In the gear housing of a tape winding machine, two idler pinions pass the motor's torque to a ring. Each turns on a fixed axle, which is the part to design: two a machine, 400 a year.

Heights count from the gear chamber's floor. In the floor is a reamed blind hole, 5 mm wide and 3.6 deep. The pinion has two 695 ball bearings (5 x 13 x 4 mm, inner ring 7.6 mm outside) with a spacer between them; they must stand from 1.5 to 11 mm. The housing's cover begins at 11.5 mm. It has a hole 5.1 mm wide and 4.5 deep for the axle, and is lowered over several axles at once.

With the ring stalled, each of the pinion's two meshes pushes with 1.35 N m/0.045 m/cos 20° = 32 N, so the axle bears at most 64 N, 7.75 mm above the floor. The chamber is greased monthly.

The axle is turned from 303 stainless bar, which cuts freely and needs no plating against rust. It is 18.5 mm long in three steps.

The foot is 5.02 mm thick, a 0.02 mm press in the reamed hole. At 3.5 mm long it ends 0.1 mm short of the hole's bottom, so the shoulder seats on the floor. This shoulder is 1.5 mm high and sets the bearings' height. At 7 mm across it touches only their inner rings.

The journal is 4.99 mm thick, so the bearings slide on by hand. It runs 3.5 mm into the cover, with 0.11 mm of play there and 1 mm to spare at the end. The axle can do without the cover's help: 64 N x 7.75 mm on a 5.02 mm section is 40 MPa at the floor, far below what 303 bears. The cover only catches it if it bends.

A 0.8 mm chamfer at the tip leads it into the cover's hole.

The model, in OpenSCAD:

```openscad
// Pinion axle. Z counts from the housing's rear face; the gear chamber's floor is at 5.

$fn = 96;

SLIP = 0.02;  // press: the foot is so much thicker than its hole
SHAFT_EDGE = 0.3;
HOUSING_T = 16.5;
CHAMBER_FLOOR = 5;
TEETH_Z = 9.5;
PINION_HUB_H = 3;
BEARING_BORE = 5;
AXLE_D = BEARING_BORE - 0.01;
SHOULDER_D = 7;
AXLE_Z = 1.5;
AXLE_END = HOUSING_T + 3.5;
AXLE_LEAD_IN = 0.8;

module shaft() {
    journal_r = (BEARING_BORE + SLIP) / 2;
    shoulder_r = SHOULDER_D / 2;
    axle_r = AXLE_D / 2;
    shoulder_end = TEETH_Z - PINION_HUB_H;

    rotate_extrude()
        polygon([
            [0, AXLE_Z],
            [journal_r - SHAFT_EDGE, AXLE_Z],
            [journal_r, AXLE_Z + SHAFT_EDGE],
            [journal_r, CHAMBER_FLOOR],
            [shoulder_r, CHAMBER_FLOOR],
            [shoulder_r, shoulder_end],
            [axle_r, shoulder_end],
            [axle_r, AXLE_END - AXLE_LEAD_IN],
            [axle_r - AXLE_LEAD_IN, AXLE_END],
            [0, AXLE_END]
        ]);
}

shaft();
```
